One shaft turns both halves of a changeover switch from a single handle. We build 20,000 switches a year.

The pieces listed here have square bores, 8.1 mm at the tightest, with 1 mm corner radii. Measured forward from the back of the rear crank, the order is: rear crank 0 to 3 mm, two bearing sleeves to 62 mm, front crank to 65 mm, a third sleeve to 94.5 mm, the detent wheel to 123.4 mm, and the handle's socket from 125.5 to 148.5 mm. The socket's floor is 4 mm thick and has a 4.5 mm hole.

The fitter must be able to take the handle off from the front with one screw. At the back, the rear crank must not come off, but nothing in the stack should be squeezed. The sleeves do the turning in the frame, so the shaft itself never rubs.

The worst load is 100 N on the handle at 100 mm, or 10 Nm, and either crank may have to take all of it.

With every bore square and alike, the shaft can be one plain section from end to end. It is 8 mm bright square bar in C45, sawn to 148.6 mm, with no shoulders to machine: the sleeves space the cranks. The bar must be ordered drawn with 1 mm corner radii. Ordinary square bar is sharp, 11.3 mm across its corners, and the bores take only 10.6 mm there.

The worst torque gives 10,000 / (0.208 x 8³) = 94 MPa in the solid bar, and about a tenth more beside the rear thread. C45 carries that easily.

Both ends are drilled and tapped, with 14 mm of thread. The front is M4, to suit the 4.5 mm hole in the handle. The rear is M5, because its standard washer is 10 mm across and overlaps the square's flats by 1 mm, enough to hold the crank on.

The shaft stands 0.1 mm out of the rear crank. The washer therefore tightens against the shaft's end and leaves the stack free. Zinc plating is enough in a dry cabinet.

The part in CadQuery (millimetres):

```python
"""Shaft. z points forward; the back of the rear crank is at z = -70.5."""

import cadquery as cq

DECK_PITCH = 62
SQUARE = 8
SQUARE_R = 1
THICK = 3
CRANK_FRONT = -5.5
SHAFT_FRONT, SHAFT_BACK = 78, CRANK_FRONT - THICK - DECK_PITCH - 0.1
SHAFT_ENDS, SHAFT_THREAD, SHAFT_HOLE = [(SHAFT_FRONT, -1, 4, 3.3), (SHAFT_BACK, 1, 5, 4.2)], 14, 17  # z, way in, thread, tap drill

shaft = (
    cq.Workplane("XY", origin=(0, 0, SHAFT_BACK))
    .rect(SQUARE, SQUARE)
    .extrude(SHAFT_FRONT - SHAFT_BACK)
    .edges("|Z")
    .fillet(SQUARE_R)
)
for z, way, thread, core in SHAFT_ENDS:
    end = cq.Workplane("XY", origin=(0, 0, z))
    shaft = shaft.cut(end.circle(thread / 2).extrude(way * SHAFT_THREAD))
    shaft = shaft.cut(end.circle(core / 2).extrude(way * SHAFT_HOLE))

result = shaft
```
